This plate carries a 74 kg milling vise on a machine table and lets it swivel. Heights are from the table, radii from the swivel axis, in mm.

- Vise: flat round foot, radius 135, seated at 50, read to 1 degree at its rim.
- Pivot: 30 f7 pin, its 36 × 6 head underneath, a retaining ring 35.5 above the head's face, tip at 65.5.
- Clamping: two loose 3/4 in T-bolts at radius 115, heads 33.3 square × 13.5, shanks 76.2, through 38 of flange, a 3.4 washer and a 16.3 nut. They follow the vise round the full circle without spinning. Each pulls 25 kN, or 52.5 kN if abused.
- Table: M16 studs in one T-slot; two keys 18 wide and 25 long, 5 deep in the plate, each on an M6 screw at radius 143.

Flood coolant and chips. Footprint 420 × 400 at most. We need 1,500 a year.

A circular undercut, troughs and a hollow underside at 1,500 a year point to a sand casting in GJL-300, with cores for the slot and the hub. Bearing faces are then turned and ground.

The T-slot has a 22 mm mouth and a 37 × 17 mm undercut, so the square heads slide but cannot spin. Its lips are 15 mm thick, which leaves 3.5 mm of bolt above the nut. Grooves of R2.5 round the lip roots.

The lips stay unbroken, so the vise locks anywhere. The heads enter through a 42 mm wide window in the floor. Three more windows, 20 mm wide, support the core and let chips out, and the heads bridge them.

The boss top is at 44 mm and the pin's seat at 9 mm, which gives the pin 0.5 mm of end float. A 45 degree bevel carries 360 ticks. Two ears with 20 mm slots take the studs, and keyways 18 mm wide and 5 mm deep run inward from them underneath. Side troughs drain at the ears.

The part in FreeCAD (millimetres):

```python
"""Body."""

import FreeCAD as App
import Part
from FreeCAD import Vector
from math import cos, radians, sin, sqrt, tan

draft = 2
plate_r, ear_r, flank_angle = 180, 190, 45
deck_z, corner_r, spout_r, edge_r, sole_chamfer = 21, 4, 2, 1.5, 1
ear_slot_w, ear_slot_x = 20, 172  # as cast, for M16 or 5/8 in table studs with the flange nuts of a clamping kit
trough_in, trough_out, trough_z, trough_slope, trough_r = 154, 172, 10.5, 15, 4
land_z = 50
boss_r, boss_foot_r, boss_z = 36, 41, 44
dish_r, dish_floor_r, dish_z, blend_r = 89, 81, 39, 4
land_r, scale_r, scale_angle = 135.5, 152, 45
scale_z = land_z - (scale_r - land_r) * tan(radians(scale_angle))
ledge_r, ledge_z, ledge_slope = 153, 23.5, 15
tick_count = 360
tick_depth, tick_angle = 0.4, 70
tick_lengths = {10: 11.5, 5: 10, 1: 7.5}  # every tenth, fifth and single degree
slot_r, mouth_w, lip_t, lip_chamfer = 115, 22, 15, 0.5
room_in, room_out, room_h = 97, 134, 17  # the head room of a DIN 650 T-slot 22; 4 mm of each head stay under each lip
lip_root_r = 2.5  # sunk into the walls, so that the heads bear flat
room_r, lip_z = (room_in + room_out) / 2, land_z - lip_t
floor_z = lip_z - room_h
window_l, entry_heading = 38, 145
window_count = 4
entry_w, window_w, window_r = 42, 20, 3
funnel_h, funnel_angle = 10, 30  # leads a head up between the walls
ramp_h, ramp_angle = 6, 30  # lifts a slack bolt out of the entry as the vise turns
relief_in, relief_out, relief_z, relief_slope = 32, 86, 20, 10
drain_r, drain_z = 10, 5  # from each window to the relief, which lies over the table's slot
seat_d, seat_z, bore_chamfer = 40, 9, 1  # counterbore for the pin's head
bore_d = 30
keyway_w, keyway_z, keyway_x = 18, 5, 128
key_x = 143
screw_d = 6
screw_hole_depth = 19
O, X, Y, Z = Vector(0, 0, 0), Vector(1, 0, 0), Vector(0, 1, 0), Vector(0, 0, 1)


def slope(height, angle):
    return height * tan(radians(angle))


def tick_step(n):
    return max(step for step in tick_lengths if n % step == 0)


def make_wire(legs, z):
    """Wire at height z through legs of two points (lines) or three points (arcs)."""
    edges = []
    for leg in legs:
        points = [p + Z * z for p in leg]
        edges.append(Part.makeLine(*points) if len(points) == 2 else Part.Arc(*points).toShape())
    return Part.Wire(edges)


def flipped(legs):
    """The legs on the other side of the X axis, running back."""
    return [[Vector(p.x, -p.y, p.z) for p in reversed(leg)] for leg in reversed(legs)]


def make_section(points, round_z, r):
    """Face through points (r, z) in the XZ plane, with its corners at round_z rounded by r."""
    corners = [Vector(x, 0, z) for x, z in points]
    turns = []
    for n, corner in enumerate(corners):
        if corner.z == round_z:
            back = (corners[n - 1] - corner).normalize()
            ahead = (corners[(n + 1) % len(corners)] - corner).normalize()
            half = back.getAngle(ahead) / 2
            middle = corner + (back + ahead).normalize() * (r / sin(half) - r)
            turns.append([corner + back * (r / tan(half)), middle, corner + ahead * (r / tan(half))])
        else:
            turns.append([corner])
    legs = []
    for n, turn in enumerate(turns):
        if len(turn) == 3:
            legs.append(turn)
        legs.append([turn[-1], turns[(n + 1) % len(turns)][0]])
    return Part.Face(make_wire(legs, 0))


def slot_section(stock=0):
    """Corners (r, z) of the T-slot, with stock left on its faces."""
    mouth, low, high = mouth_w / 2 - stock, floor_z + stock, lip_z - stock
    room = [(room_in + stock, high), (room_in + stock, low), (room_out - stock, low), (room_out - stock, high)]
    chamfered = [(mouth + lip_chamfer, high), (mouth, high + lip_chamfer), (mouth, land_z - lip_chamfer), (mouth + lip_chamfer + 1, land_z + 1)]
    lip = [(mouth, high), (mouth, land_z + stock)] if stock else chamfered
    return room + [(slot_r + w, z) for w, z in lip] + [(slot_r - w, z) for w, z in reversed(lip)]


def make_slot():
    """The room of the T-slot, with the roots under its lips."""
    corners = [Vector(r, 0, z) for r, z in slot_section()]
    inner, outer = corners[0], corners[3]
    side, down = X * lip_root_r, Z * -lip_root_r
    inner_root = Part.Arc(inner, inner - side + down, inner + down * 2).toShape()
    room = Part.makePolygon([inner + down * 2, corners[1], corners[2], outer + down * 2])
    outer_root = Part.Arc(outer + down * 2, outer + side + down, outer).toShape()
    lips = Part.makePolygon(corners[3:] + [inner])
    section = Part.Face(Part.Wire([inner_root] + room.Edges + [outer_root] + lips.Edges))
    return section.revolve(O, Z, 360)


def make_outline(z):
    """Outline of the plate at height z, drawn in by the draft."""
    lean = slope(z, draft)
    r, slot_y = corner_r - lean, ear_slot_w / 2
    normal = Vector(cos(radians(flank_angle)), sin(radians(flank_angle)), 0)
    along = Vector(normal.y, -normal.x, 0)

    # centres of the rounded corners, at the flank and at the slot
    c1 = normal * (plate_r - corner_r) + along * sqrt((ear_r - corner_r)**2 - (plate_r - corner_r)**2)
    c2 = Vector(sqrt((ear_r - corner_r)**2 - (slot_y + corner_r)**2), slot_y + corner_r, 0)
    u1, u2 = Vector(c1).normalize(), Vector(c2).normalize()

    flank = normal * (plate_r - lean)
    slot_end = Vector(ear_slot_x, slot_y + lean, 0)
    upper = [
        [flank, c1 + normal * r],
        [c1 + normal * r, c1 + (normal + u1).normalize() * r, c1 + u1 * r],
        [c1 + u1 * r, (u1 + u2).normalize() * (ear_r - lean), c2 + u2 * r],
        [c2 + u2 * r, c2 + (u2 - Y).normalize() * r, c2 - Y * r],
        [c2 - Y * r, slot_end],
    ]
    slot = [slot_end, Vector(ear_slot_x - slot_y - lean, 0, 0), Vector(slot_end.x, -slot_end.y, 0)]
    arc = [Vector(flank.x, -flank.y, 0), Vector(0, lean - plate_r, 0), flank * -1]
    half = upper + [slot] + flipped(upper) + [arc]
    return make_wire(half + [[p * -1 for p in leg] for leg in half], z)


def make_plate():
    """The cast plate with its ears and coolant troughs."""
    plate = Part.makeLoft([make_outline(0), make_outline(deck_z)], True, True)
    trough = make_trough()
    plate = plate.cut(trough).cut(trough.rotated(O, Z, 180)).removeSplitter()
    spouts = [e for e in plate.Edges if e.CenterOfMass.z < deck_z - 0.01
              and all(v.Z > trough_z - 0.01 and sqrt(v.X**2 + v.Y**2) > ear_r - 1 for v in e.Vertexes)]
    plate = plate.makeFillet(spout_r, spouts)
    return plate.makeFillet(edge_r, [e for e in plate.Edges if e.CenterOfMass.z > deck_z - 0.01])


def make_trough():
    """The room of one coolant trough: it follows arc and flanks, and runs out at the ears."""
    lean = slope(deck_z - trough_z, trough_slope)
    points = [(trough_in, deck_z), (trough_in + lean, trough_z), (trough_out - lean, trough_z), (trough_out, deck_z)]
    section = make_section(points, trough_z, trough_r).rotated(O, Z, flank_angle)
    flank = section.extrude(Vector(sin(radians(flank_angle)), -cos(radians(flank_angle)), 0) * plate_r)
    arc = section.revolve(O, Z, 180 - 2 * flank_angle)
    return arc.fuse([flank, flank.mirror(O, X)]).removeSplitter()


def make_tick(length):
    """The V-cut of one tick, running down the bevel from the land's edge on +x."""
    down = Vector(cos(radians(scale_angle)), 0, -sin(radians(scale_angle)))
    foot = Vector(land_r, 0, land_z - tick_depth) + down * length
    half_w = slope(1, tick_angle / 2)
    section = Part.makePolygon([foot, foot + Vector(0, half_w, 1), foot + Vector(0, -half_w, 1), foot])
    return Part.Face(section).extrude(down * -(length + 1))


def make_opening(z, width, length):
    """Outline of a window at height z, about +x, with rounded corners."""
    outer, inner, y = room_r + width / 2, room_r - width / 2, length / 2 - window_r
    c1 = Vector(sqrt((outer - window_r)**2 - y**2), y, 0)
    c2 = Vector(sqrt((inner + window_r)**2 - y**2), y, 0)
    u1, u2 = Vector(c1).normalize(), Vector(c2).normalize()
    start, end = u1 * outer, u2 * inner
    upper = [
        [start, c1 + (u1 + Y).normalize() * window_r, c1 + Y * window_r],
        [c1 + Y * window_r, c2 + Y * window_r],
        [c2 + Y * window_r, c2 + (Y - u2).normalize() * window_r, end],
    ]
    inner_arc = [end, X * inner, Vector(end.x, -end.y, 0)]
    outer_arc = [Vector(start.x, -start.y, 0), X * outer, start]
    return make_wire(upper + [inner_arc] + flipped(upper) + [outer_arc], z)


def make_window(sections):
    """One window in the slot's floor, about +x, through sections (z, width, length)."""
    return Part.makeLoft([make_opening(*section) for section in sections], True, True)


def make_windows(stock=0):
    """The entry, with its ramps and its funnel, and the narrow windows, each in its place."""
    knee_z, top_z = floor_z - ramp_h, floor_z + funnel_h

    def drafted(z, width):
        lean = 2 * slope(z - knee_z, draft)
        return z, width + lean, window_l + lean

    def ramped(z, width):
        return z, width, window_l + 2 * slope(z - knee_z, 90 - ramp_angle)

    entry = make_window([drafted(-stock, entry_w), drafted(knee_z, entry_w), ramped(floor_z, entry_w), ramped(top_z, entry_w - 2 * slope(funnel_h, funnel_angle))])
    narrow = make_window([drafted(-stock, window_w), drafted(top_z, window_w)])
    return [(narrow if n else entry).rotated(O, Z, entry_heading + 360 / window_count * n) for n in range(window_count)]


def make_turret(stock=0):
    """Boss, dish, lands and bevel; stock lies on the faces that are turned."""
    foot_z, rise = deck_z - edge_r, stock / cos(radians(scale_angle))
    dish_flare, boss_flare = (dish_r - dish_floor_r) / (land_z - dish_z), (boss_foot_r - boss_r) / (boss_z - dish_z)
    ledge = [(ledge_r + slope(ledge_z - foot_z, ledge_slope), foot_z), (ledge_r, ledge_z)]
    wall = [(scale_r + slope(scale_z - ledge_z, draft), ledge_z), (scale_r - slope(rise, draft), scale_z + rise)]
    lands = [(land_r, land_z + stock), (dish_r + stock * dish_flare, land_z + stock)]
    dish = [(dish_floor_r, dish_z), (boss_foot_r, dish_z)]
    boss = [(boss_r - stock * boss_flare, boss_z + stock), (0, boss_z + stock)]
    section = make_section([(0, foot_z)] + ledge + wall + lands + dish + boss, dish_z, blend_r)
    return section.revolve(O, Z, 360)


def make_relief(stock=0):
    """The cast hollow of the underside, between the hub and the T-slot, with the drains that run into it."""
    lean, flare = slope(relief_z, relief_slope), slope(stock, relief_slope)
    points = [(relief_in - flare, -stock), (relief_out + flare, -stock),
              (relief_out - lean, relief_z), (relief_in + lean, relief_z)]
    relief = make_section(points, relief_z, blend_r).revolve(O, Z, 360)
    drain = Part.makeCylinder(drain_r, slot_r - relief_out + lean, Vector(slot_r, 0, drain_z - drain_r), Vector(-1, 0, 0))
    drains = [drain.rotated(O, Z, entry_heading + 360 / window_count * n) for n in range(window_count)]
    return relief.fuse(drains).removeSplitter()


body = make_plate()
body = body.makeChamfer(sole_chamfer, [e for e in body.Edges if e.CenterOfMass.z < 0.01])
body = body.fuse(make_turret()).removeSplitter()
body = body.cut(make_relief())

body = body.cut(make_slot())
for window in make_windows():
    body = body.cut(window)

body = body.cut(Part.makeCylinder(bore_d / 2, land_z))
body = body.cut(Part.makeCylinder(seat_d / 2, seat_z))
body = body.cut(Part.makeCone(bore_d / 2 + bore_chamfer, bore_d / 2, bore_chamfer, Vector(0, 0, seat_z)))

# the keyways run out into the slots of the ears
y = keyway_w / 2
keyway = Part.Face(make_wire([
    [Vector(keyway_x, -y, 0), Vector(ear_slot_x, -y, 0)],
    [Vector(ear_slot_x, -y, 0), Vector(ear_slot_x, y, 0)],
    [Vector(ear_slot_x, y, 0), Vector(keyway_x, y, 0)],
    [Vector(keyway_x, y, 0), Vector(keyway_x - y, 0, 0), Vector(keyway_x, -y, 0)],
], 0)).extrude(Z * keyway_z)
screw_hole = Part.makeCylinder(screw_d / 2, keyway_z + screw_hole_depth, Vector(key_x, 0, 0))
for angle in (0, 180):
    body = body.cut(keyway.rotated(O, Z, angle))
    body = body.cut(screw_hole.rotated(O, Z, angle))
body = body.removeSplitter()

ticks = {step: make_tick(length) for step, length in tick_lengths.items()}
body = body.cut([ticks[tick_step(n)].rotated(O, Z, 360 / tick_count * n) for n in range(tick_count)])

result = body.removeSplitter()
Part.show(result)
```
